A plug is wanted to hide the screw in the middle of a robot's plastic wheel cap, 100 a year. Measured from its floor, the cap's recess is a 27 mm cylinder for the first 5 mm and then flares to 35 mm at 6.5 mm, and a screw head 9.5 mm across and 2.8 mm high stands in the centre of the floor. The plug must stay in while the wheel turns and shakes, keep dust off the screw, and come out with a small screwdriver without marking the cap.

No load acts on the plug but shaking, so ABS will do, in the same plastic look as the cap. At 100 a year a mould doesn't pay, and the shape is round, so it is turned from rod.

The body is 26.8 mm across, a loose fit. An O-ring of 1.5 mm cord does the holding. Its groove has a 24.3 mm root and lies 1.2 to 3.2 mm from the floor, well inside the cylinder, where the ring is squeezed by a tenth. It also keeps the dust out, and a little grease lets it slide.

A second groove runs from 5 to 6.1 mm, just where the recess begins to flare. A blade reaches it there and lifts the plug.

The back is hollowed 20 mm wide and 3.5 mm deep to clear the screw head, so the plug sits on the floor by its rim. It is 7.5 mm high.

A 1 mm hole through the middle of the plug's 4 mm face lets out the air behind it, which has no other sure way out. The ring shuts the recess 2.8 mm before the plug is down; without the hole, 1600 mm³ of air would from there be pressed into the 1000 mm³ or so that is left, which would add about 1.6 bar and push the plug back with some 90 N, far more than a greased ring holds. The hole is closed with a dab of grease once the plug is in; the grease gives way when the plug is lifted, so no suction holds it against the blade.

The part in OpenSCAD (millimetres):

```openscad
// Cap plug.

$fn = 96;
eps = 0.01;

PLUG_D = 27;
PLUG_OUTSIDE_D = PLUG_D - 0.2;
PLUG_H = 7.5;
PLUG_CHAMFERS = [0.4, 0.5];  // bottom, top
PLUG_HOLLOW = [20, 3.5];  // diameter, depth
PLUG_ROOT = 24.3;
PLUG_GROOVES = [[1.2, 3.2], [5, 6.1]];  // from z, to z
PLUG_VENT = 1;  // lets out the air that the O-ring shuts in; a dab of grease closes it afterwards

// The sketch that the plug is revolved from.
module half_section() {
    r = PLUG_OUTSIDE_D / 2;
    difference() {
        polygon([
            [0, 0],
            [r - PLUG_CHAMFERS[0], 0],
            [r, PLUG_CHAMFERS[0]],
            [r, PLUG_H - PLUG_CHAMFERS[1]],
            [r - PLUG_CHAMFERS[1], PLUG_H],
            [0, PLUG_H]
        ]);
        for (g = PLUG_GROOVES)
            translate([PLUG_ROOT / 2, g[0]])
                square([(PLUG_D - PLUG_ROOT) / 2, g[1] - g[0]]);
    }
}

difference() {
    rotate_extrude() half_section();
    translate([0, 0, -eps])
        cylinder(d = PLUG_HOLLOW[0], h = PLUG_HOLLOW[1] + eps);
    translate([0, 0, PLUG_HOLLOW[1] - eps])
        cylinder(d = PLUG_VENT, h = PLUG_H - PLUG_HOLLOW[1] + 2 * eps);
}
```
